Two card holders swing on upright pins between two bays of an air shroud. We need whatever carries the tops of both pins, latches each holder back, frees it at a press of a finger (15 N at most), and stops it after 90°.

Datum: midway between the pins, on the floor's top; x across the bays, y along them. The pins, 3 × 30 mm, stand at (−4, −2) and (4, 2), from 5 mm up; the standard allows 0.5 mm more length. The left holder lies latched toward +y and swings out to −x; the other is the same turned half round. Each holder's knuckles have a 2.6 mm radius and top out at 30.5 mm. Latched, a nose ends 16.9 mm from the pin; over its last 2.9 mm its underside rises from 37.1 to 38.1 mm up. Swung out, its back is 3.8 mm from the pin's axis. Holders sweep as little as 0.3 mm above the floor. A spring leg, pushing up to 58 N·mm, needs a wall about 3 mm behind each pin.

The cover is at 40.5 mm; the floor, 2 mm thick, may be pierced. V-0, 50,000 a year.

With the pins only 8 mm apart across the bays, there is no room for two locks back to back. One PC-ABS moulding serves both.

A 2.2 mm wall runs between the pins. Its faces lie about 3 mm from their axes and take the spring legs. Two wings on it stop the holders at 90°.

Each latch is a hook on a U-shaped arm, 2.8 mm thick. Folding the arm gives it length to bend, yet keeps the hook close to the pin. The two arms run opposite ways, past each other. A shallow ring shows where to press. I estimate 4.5 to 6 N, to be tested.

Blind sockets under the top plate end 36 mm up, so a pin of nominal length has 1 mm of end play and can't come out.

The holders sweep just above the floor on both sides, so a foot has no room. Instead, four tenons at the wall's ends pass through the floor and are heat-staked beneath it.

The model, in CadQuery:

```python
"""Twin lock. The locks of the left and middle bays, back to back on one wall whose two wings stop the holders.
Its tenons are headed under the floor, or as moulded with the same volume.
Heights count from the system board, 37.5 below the floor's top."""

from math import radians, tan
import cadquery as cq

WALL, RIB, PLAY = 2, 1.2, 0.25
DRAFT = 0.5
TOP = 80  # over the system board, on which the shroud stands
FLOOR = 37.5
ROOF, UNDERSIDE = TOP - WALL, FLOOR - WALL
MIDDLE = (FLOOR + ROOF) / 2
SEAM_W = 0.8
SEAM_DEPTH = 0.3
GROOVE = 2.2
OUTER_GROOVE = 16
COMB = OUTER_GROOVE + GROOVE / 2 + RIB  # half the height of a holder's web
PIN_L = 30
PIN_Z = 42.5
PIN_HOLE = 3.2
PIN_PLAY = 1
KNUCKLE_R = 2.6
KNUCKLE_Z = (7.2, 10.5)
SEAT_CORE = 2
WEB_X = (2.5, 3.8)
LOCK_TOP, LOCK_T, ARM_T = ROOF - 0.2, 1.5, 2.8
LOCK_UNDER, NOSE_Z, SEAT_Z = LOCK_TOP - LOCK_T, MIDDLE + COMB - RIB, KNUCKLE_Z[1] + PLAY
LOCK_X, LOCK_L, LOCK_R, LOCK_SLOT, LOCK_SLOT_END = (-12.5, 2), 36, 2.5, (-6.6, -3.2), 31.5
ARM_END, BUTTON_Y, BUTTON_RING = 17.6, 20.5, (4, 2.6)
HOOK_X, HOOK_Y, HOOK_Z, HOOK_LAP, HOOK_LEAD = (0.2, 3.2), 15.6, NOSE_Z - 1.5, 1.3, 0.1  # it catches the holder's nose
SPINE_X = -4
SPINE_T = 2.2
BLOCK_END = 8
STOP_X = WEB_X[1]
STOP_Y = -WEB_X[1]
TWIN_STAGGER = 2
TWIN_PIVOTS = [(SPINE_X, -TWIN_STAGGER, 0), (-SPINE_X, TWIN_STAGGER, 0)]
TWIN_TOP = [(-8.5, -9), (1, -9), (1, -8), (5, -8), (5, 4.8), (8.5, 4.8), (8.5, 9), (-1.2, 9), (-1.2, -4), (-8.5, -4)]
TWIN_STOP, TWIN_STOP_L, TWIN_SPINE, TWIN_SEAM_Y = TWIN_STAGGER - STOP_Y, STOP_X - SPINE_X, 12, 5.2
TENON_L = 4.6
TENON_HEAD = 0.7
TENON_HEAD_H = 0.8
TENONS = [(TWIN_STOP_L - TENON_L / 2, TWIN_STOP + SPINE_T / 2, TENON_L, SPINE_T),
          (0, TWIN_SPINE - TENON_L / 2, SPINE_T, TENON_L)]  # x, y, w, d; each has a twin across the centre
TENON_TAPER = (LOCK_UNDER - FLOOR) * tan(radians(DRAFT))  # what each face has lost to its draft at the floor


def level(z):
    return cq.Workplane("XY", origin=(0, 0, z))


def rect(x0, x1, y0, y1, z):
    return level(z).center((x0 + x1) / 2, (y0 + y1) / 2).rect(x1 - x0, y1 - y0)


def pin_hole(mouth, end, cored_to, funnel):
    """A seat for the pivot pin, with a funnel at its mouth; a thinner core runs on beyond the pin's end."""
    return (
        level(mouth).circle(PIN_HOLE / 2).extrude(end - mouth, taper=DRAFT)
        .union(level(end).circle(SEAT_CORE / 2).extrude(cored_to - end, taper=DRAFT))
        .union(level(mouth).circle(PIN_HOLE / 2 + funnel).extrude(funnel, taper=45))
    )


def lock_arm():
    """What each lock has: the U-shaped spring arm with its hook, and the upper seat of the pivot pin."""
    slot_w = LOCK_SLOT[1] - LOCK_SLOT[0]
    arm = (
        level(LOCK_TOP)
        .moveTo(LOCK_X[0], BLOCK_END)
        .lineTo(LOCK_SLOT[0], BLOCK_END)
        .lineTo(LOCK_SLOT[0], LOCK_SLOT_END - slot_w / 2)
        .tangentArcPoint((slot_w, 0))
        .lineTo(LOCK_SLOT[1], ARM_END)
        .lineTo(LOCK_X[1], ARM_END)
        .lineTo(LOCK_X[1], LOCK_L - LOCK_R)
        .tangentArcPoint((-LOCK_R, LOCK_R))
        .lineTo(LOCK_X[0] + LOCK_R, LOCK_L)
        .tangentArcPoint((-LOCK_R, -LOCK_R))
        .close()
        .extrude(-ARM_T)
    )

    # the shallow ring that marks a place for a finger
    outer, inner = BUTTON_RING
    ring = (
        level(LOCK_TOP)
        .center((LOCK_SLOT[1] + LOCK_X[1]) / 2, BUTTON_Y)
        .circle(outer / 2)
        .circle(inner / 2)
        .extrude(-0.2)
    )
    arm = arm.cut(ring)

    arm = arm.union(rect(LOCK_SLOT[1], LOCK_X[1], ARM_END, ARM_END + LOCK_T, HOOK_Z).extrude(LOCK_UNDER - HOOK_Z))
    (face, toe), crest = HOOK_X, NOSE_Z + HOOK_LAP
    hook = [(face, HOOK_Z), (toe, HOOK_Z), (toe, NOSE_Z - HOOK_LEAD), (face + 0.5, crest), (face, crest)]
    arm = arm.union(cq.Workplane("XZ", origin=(0, HOOK_Y, 0)).polyline(hook).close().extrude(HOOK_Y - ARM_END))

    seat_top = (
        level(LOCK_UNDER)
        .moveTo(SPINE_X, STOP_Y - 1)
        .lineTo(KNUCKLE_R, STOP_Y - 1)
        .lineTo(KNUCKLE_R, 0)
        .tangentArcPoint((-KNUCKLE_R, KNUCKLE_R))
        .lineTo(SPINE_X, KNUCKLE_R)
        .close()
        .extrude(LOCK_T)
    )
    seat = (
        level(LOCK_UNDER)
        .moveTo(SPINE_X, -KNUCKLE_R)
        .lineTo(0, -KNUCKLE_R)
        .threePointArc((KNUCKLE_R, 0), (0, KNUCKLE_R))
        .lineTo(SPINE_X, KNUCKLE_R)
        .close()
        .extrude(MIDDLE + SEAT_Z - LOCK_UNDER, taper=DRAFT)
    )
    return (
        arm.union(seat_top)
        .union(seat)
        .cut(pin_hole(MIDDLE + SEAT_Z, PIN_Z + PIN_L + PIN_PLAY, LOCK_UNDER, PLAY))
    )


staked = True

arm = lock_arm().mirror("YZ")
lock = arm.translate(TWIN_PIVOTS[0]).union(arm.rotate((0, 0, 0), (0, 0, 1), 180).translate(TWIN_PIVOTS[1]))
lock = lock.union(level(LOCK_UNDER).polyline(TWIN_TOP).close().extrude(LOCK_T))
lock = lock.cut(
    rect(-WALL, 1 - SPINE_X, TWIN_SEAM_Y - SEAM_W / 2, TWIN_SEAM_Y + SEAM_W / 2, LOCK_TOP).extrude(-SEAM_DEPTH)
)

# the wall and its two wings
wing_x, wing_y = TWIN_STOP_L / 2, TWIN_STOP + SPINE_T / 2
lock = lock.union(level(LOCK_UNDER).rect(SPINE_T, 2 * TWIN_SPINE).extrude(FLOOR - LOCK_UNDER, taper=DRAFT))
lock = lock.union(
    level(LOCK_UNDER)
    .pushPoints([(wing_x, wing_y), (-wing_x, -wing_y)])
    .rect(TWIN_STOP_L, SPINE_T)
    .extrude(FLOOR - LOCK_UNDER, taper=DRAFT)
)

for x, y, w, d in TENONS:
    places = [(x, y), (-x, -y)]
    head_w, head_d = w + 2 * TENON_HEAD, d + 2 * TENON_HEAD
    tip_area = (w - 2 * TENON_TAPER) * (d - 2 * TENON_TAPER)
    proud = 0 if staked else head_w * head_d * TENON_HEAD_H / tip_area
    lock = lock.union(
        level(LOCK_UNDER).pushPoints(places).rect(w, d).extrude(UNDERSIDE - proud - LOCK_UNDER, taper=DRAFT)
    )
    if staked:
        lock = lock.union(level(UNDERSIDE).pushPoints(places).rect(head_w, head_d).extrude(-TENON_HEAD_H))

result = lock
```
